We need a plate to close the open back of a wheel brake and carry a small encoder behind it. The brake's back face is the datum.

The brake is 103 mm in diameter with a 31 mm bore. Three M5 x 70 screws on a 90 mm circle, heads 8.5 mm, go through plate and brake (59.8 mm long) into an 8 mm tapped bracket. A 10 mm shaft comes out through the middle at 212 rpm and drives the encoder. A 10 x 22 x 7 lip seal must keep dust and mop water off the brake's linings. The encoder rides on the shaft; only its spring leaf is fixed, by two M3 screws 54 mm apart. It puts almost no load on the plate, but the seal must run true to the shaft. Two per trolley, 600 a year.

Seal, brake bore and shaft share one axis, so this is a lathe part, turned from 6061-T6 and anodised. A pilot of 30.95 mm, 3 mm long, enters the brake's bore and puts the seal true to the shaft.

The thickness follows the jobs. The rim, 103 mm across to cover the brake, is 3 mm thick under the screw heads; the 70 mm screws then reach 70 - 59.8 - 3 = 7.2 mm into the bracket. The middle needs more, because the seal is 7 mm deep. There a pad of 70 mm diameter stands 6 mm from the brake. Pad and pilot make 9 mm: 7 for the seal and 2 for the shoulder behind it, bored 14 mm round the shaft.

The same pad gives the leaf's two M3 threads 6 mm of metal. Its edge stays 5.75 mm inside the screw heads. The five holes are drilled in a jig.

CAD program (build123d, mm):

```python
"""Encoder plate. From the brake's back."""

import math
from build123d import *

CLEAR = {3: 3.4, 4: 4.5, 5: 5.5, 6: 6.6, 8: 9}  # clearance holes
BRAKE_D = 103
BRAKE_PCD = 90
BRAKE_BORE = 31
CARRIER_T, CARRIER_PAD, CARRIER_PILOT, TAIL_SEAL = 3, (70, 6), 3, (10, 22, 7)  # encoder plate, which shuts the brake's back
ENCODER_HUB = 14
ENCODER_PITCH = 54
LEAD_IN = 0.5  # chamfer on seats and bores


def circle_of(d, count, first=0):
    return [(d / 2 * math.cos(math.radians(first + 360 * k / count)), d / 2 * math.sin(math.radians(first + 360 * k / count))) for k in range(count)]


def half_section(points):
    """Sketch for a revolve about z, from (diameter, z) corners."""
    with BuildSketch(Plane.XZ) as sketch:
        Polygon(*[(d / 2, z) for d, z in points], align=None)
    return sketch.sketch


BRAKE_SCREWS = circle_of(BRAKE_PCD, 3, 270)


def shaft_steps(steps, way):
    """Corners of a shaft from its free end: (diameter, where it starts), each step with a lead-in; way is the direction they run in."""
    corners = []
    for k, (d, z) in enumerate(steps):
        corners += [(steps[k - 1][0], z)] * (k > 0) + [(d - 2 * LEAD_IN, z), (d, z + way * LEAD_IN)]
    return corners


def bore_steps(steps, way):
    """Corners of a bore from its mouth, likewise."""
    corners = []
    for k, (d, z) in enumerate(steps):
        corners += [(steps[k - 1][0], z)] * (k > 0) + [(d + 2 * LEAD_IN, z), (d, z + way * LEAD_IN)]
    return corners


CARRIER_FRONT = shaft_steps([(BRAKE_BORE - 0.05, CARRIER_PILOT), (BRAKE_D, 0)], -1)
CARRIER_BACK = shaft_steps([(CARRIER_PAD[0], -CARRIER_PAD[1]), (BRAKE_D, -CARRIER_T)], 1)
CARRIER_INSIDE = bore_steps([(TAIL_SEAL[1], -CARRIER_PAD[1]), (ENCODER_HUB, TAIL_SEAL[2] - CARRIER_PAD[1])], 1) + [(ENCODER_HUB, CARRIER_PILOT)]
TETHER_SCREWS = circle_of(ENCODER_PITCH, 2)

with BuildPart() as plate:
    revolve(half_section(CARRIER_BACK + CARRIER_FRONT[::-1] + CARRIER_INSIDE[::-1]), Axis.Z)
    with Locations(*BRAKE_SCREWS):
        Hole(CLEAR[5] / 2)
    with Locations(*TETHER_SCREWS):
        Hole(3 / 2)  # tapped M3

result = plate.part
```
